This wall parts a vacuum oven's electronics from its hot chamber; 2,000 a year. Measure from the cabinet's left (x), its front (y) and the bench (z). It stands at x 141, from floor z 26.2 to roof z 456.1; rails 27 deep and 22 high line both from x 143. The front plate, its back at y 1.2, has 3.5 mm tapping screws at x 157, z 60 and 422. At x 158, z 235 an M6 keeper passes into a pad behind, pulling 56 N forward. Rear sheets meet on y 414 at x 127, screwed likewise at x 120 and 134, z 60, 241 and 422. Floor and roof end there in rims, up to z 37 and down to z 445. From behind come pipes of 10 and 6 mm at y 406, z 161 and 349, and three cables in silicone grommets for 10 mm holes. Left of it hang wiring and a board on M3 posts, 90 x 60 mm round y 260, z 205. There too, 2.9 mm tapping screws hold a heat sink at y 285, z 268 and 303, and a terminal block at y 336, z 280. Insulation starts at x 162, y 3.

One sheet can separate the two bays and also back the front and rear sheets. It is 1.21 mm DC01, laser-cut and folded, and powder-coated only after it is welded into the cabinet.

The front flange turns right, 30 mm wide, because the plate's screws and the keeper lie there. It ends 1 mm short of the rails. The keeper's hole is 6.6 mm, as its thread is in the pad. The rear flange turns left, also 30 mm, and so reaches 15 mm past the joint at x 127 and takes both rows of screws. Flanges of 15 mm at floor and roof start behind the rails, for spot welds.

Two notches, 16 and 12 mm high, are open to the rear so that the pipes can be pushed in. They leave 3 mm above and below each pipe. The cables pass through 10 mm holes 29 mm inside the back, within reach. The board's posts press into 4.2 mm holes, and slots in pairs hold cable ties.

The part in CadQuery (millimetres):

```python
"""Partition. Walls the controls off from the hot side."""

import cadquery as cq

RIGHT, LEFT, BACK, FRONT, UP, DOWN = (1, 0, 0), (-1, 0, 0), (0, 1, 0), (0, -1, 0), (0, 0, 1), (0, 0, -1)
SIDES = (-1, 1)
GA20 = 0.91
GA18 = 1.21
CLEAR = {2.9: 3.2, 3: 3.4, 3.5: 4, 4: 4.5, 5: 5.5, 6: 6.6}  # clearance holes by screw size
PILOT = {2.9: 2.3, 3.5: 2.7}  # for tapping screws
CLINCH_HOLE = {3: 4.2, 5: 6.4}
HEIGHT = 432
DEPTH = 414
FOOT_H = 25
TOP = FOOT_H + HEIGHT
FLOOR, CEILING = FOOT_H + GA18, TOP - GA20
RIM = 6
SEAM = 1.5
REAR_RIM, WELD_LAP = 12, 15
RAIL_FACE, RAIL_LEG = 22, 26
UPRIGHT_Z = (FLOOR + RAIL_FACE + 1, CEILING - RAIL_FACE - 1)
PARTITION_X = 141
MULLION_W = 30
PANEL_X = (RIM + SEAM, 138.5)
PANEL_MID = sum(PANEL_X) / 2
MULLION_SCREWS = [(157, z) for z in (FOOT_H + 35, TOP - 35)]
REAR_SPLIT = 127
REAR_EDGE = 7
REAR_SCREW_Z = (FOOT_H + 35, FOOT_H + HEIGHT / 2, TOP - 35)
AXIS_X, AXIS_Z = 360, 235
LATCH_X = -202
LATCH_Z = 24
KEEPER_DROP = 24
KEEPER_AT = (AXIS_X + LATCH_X, AXIS_Z + LATCH_Z - KEEPER_DROP)
GAUGE_AT = (PANEL_MID, 349)
VALVE_AT = (83, 137)
PORT_Z = 24
PUMP_PIPE = 10
GAS_PIPE = 6
PIPE_Y = 406
PUMP_STUB = (-122, VALVE_AT[1] + PORT_Z - AXIS_Z)
GAS_STUB = (-122, GAUGE_AT[1] - AXIS_Z)
POWER_AT = (260, 205)
POWER_SIZE = (100, 70)
POWER_HOLES = [(sx * (POWER_SIZE[0] / 2 - 5), sy * (POWER_SIZE[1] / 2 - 5)) for sx in SIDES for sy in SIDES]
POWER_POSTS = [(POWER_AT[0] + a, POWER_AT[1] + b) for a, b in POWER_HOLES]
SINK_L = 70
SINK_SCREWS = (-8, 27)
SINK_AT = (285, POWER_AT[1] + (POWER_SIZE[1] + SINK_L) / 2 + 1)
TERMINAL_AT = (336, 280)
GROMMET_HOLE = 10
GROMMET_Y, GROMMET_Z = 385, {"heaters": 372, "probe": 400, "wall sensor": 424}  # behind the insulation, in reach from the back
GROMMETS = [(GROMMET_Y, z) for z in GROMMET_Z.values()]
TIE_BAR, TIE_SLOT = 4, (6, 2.5)  # a cable tie goes round the bar between two slots
LEVEL_TIES = {"inlet": (330, 65), "middle": (215, 65), "front": (125, 65),
              "probe": (290, 412), "span": (210, 412), "roof": (130, 412), "signal": (175, 229), "link": (105, 229)}
UPRIGHT_TIES = {"riser": (280, 115), "heat": (TERMINAL_AT[0], 335), "drop": (75, 360), "low": (75, 290)}


def span(size, middle=0):
    return middle - size / 2, middle + size / 2


def block(x, y, z):
    return cq.Workplane().box(x[1] - x[0], y[1] - y[0], z[1] - z[0], centered=False).translate((x[0], y[0], z[0]))


def drill(sheet, points, d):
    """Pins through one sheet thickness, to cut holes with."""
    return sheet.pushPoints(points).circle(d / 2).extrude(GA18)


def fold(start, end, inward, rise, height, t):
    """A square flange on the outer corner line from start to end. The sheet lies inward of it and ends two thicknesses
    short of the line."""
    run = cq.Vector(*end) - cq.Vector(*start)
    plane = cq.Plane(start, inward, cq.Vector(*inward).cross(cq.Vector(*rise)))
    s = 2 * t - t * 2**0.5  # middle of the outer arc
    m = 2 * t - t / 2**0.5  # middle of the inner arc
    return (
        cq.Workplane(plane)
        .moveTo(2 * t, 0)
        .threePointArc((s, s), (0, 2 * t))
        .lineTo(0, height)
        .lineTo(t, height)
        .lineTo(t, 2 * t)
        .threePointArc((m, m), (2 * t, t))
        .close()
        .extrude(run.dot(plane.zDir))
    )


bend, far = 2 * GA18, PARTITION_X + GA18
notches = [span(d + 6, AXIS_Z + z) for d, (_, z) in ((PUMP_PIPE, PUMP_STUB), (GAS_PIPE, GAS_STUB))]
ends = [FOOT_H + REAR_RIM + 1, *notches[0], *notches[1], TOP - REAR_RIM - 1]

partition = block((PARTITION_X, far), (GA18 + bend, DEPTH - bend), (FLOOR + bend, CEILING - bend))
for notch in notches:
    partition = partition.cut(block((PARTITION_X, far), (PIPE_Y - 9, DEPTH), notch))
partition = partition.union(
    fold((PARTITION_X, GA18, UPRIGHT_Z[0]), (PARTITION_X, GA18, UPRIGHT_Z[1]), BACK, RIGHT, MULLION_W, GA18)
)
for z, inward in ((FLOOR, UP), (CEILING, DOWN)):
    partition = partition.union(
        fold((PARTITION_X, RAIL_LEG + 3, z), (PARTITION_X, DEPTH - 4, z), inward, RIGHT, WELD_LAP, GA18)
    )
for z0, z1 in zip(ends[::2], ends[1::2]):
    partition = partition.union(fold((far, DEPTH, z0), (far, DEPTH, z1), FRONT, LEFT, MULLION_W, GA18))

front = cq.Workplane("XZ", origin=(0, 2 * GA18, 0))
rear = cq.Workplane("XZ", origin=(0, DEPTH, 0))
web = cq.Workplane("YZ", origin=(PARTITION_X, 0, 0))
screws = [(SINK_AT[0], SINK_AT[1] + z) for z in SINK_SCREWS]
partition = (
    partition
    .cut(drill(front, MULLION_SCREWS, PILOT[3.5]))
    .cut(drill(front, [KEEPER_AT], CLEAR[6]))
    .cut(drill(rear, [(REAR_SPLIT + s * REAR_EDGE, z) for s in SIDES for z in REAR_SCREW_Z], PILOT[3.5]))
    .cut(drill(web, GROMMETS, GROMMET_HOLE))
    .cut(drill(web, POWER_POSTS, CLINCH_HOLE[3]))
    .cut(drill(web, [*screws, TERMINAL_AT], PILOT[2.9]))
)

tie = (TIE_BAR + TIE_SLOT[1]) / 2
level = [(y, z + s * tie) for y, z in LEVEL_TIES.values() for s in SIDES]
upright = [(y + s * tie, z) for y, z in UPRIGHT_TIES.values() for s in SIDES]
partition = (
    partition
    .cut(web.pushPoints(level).slot2D(*TIE_SLOT).extrude(GA18))
    .cut(web.pushPoints(upright).slot2D(*TIE_SLOT, angle=90).extrude(GA18))
)

result = partition
```
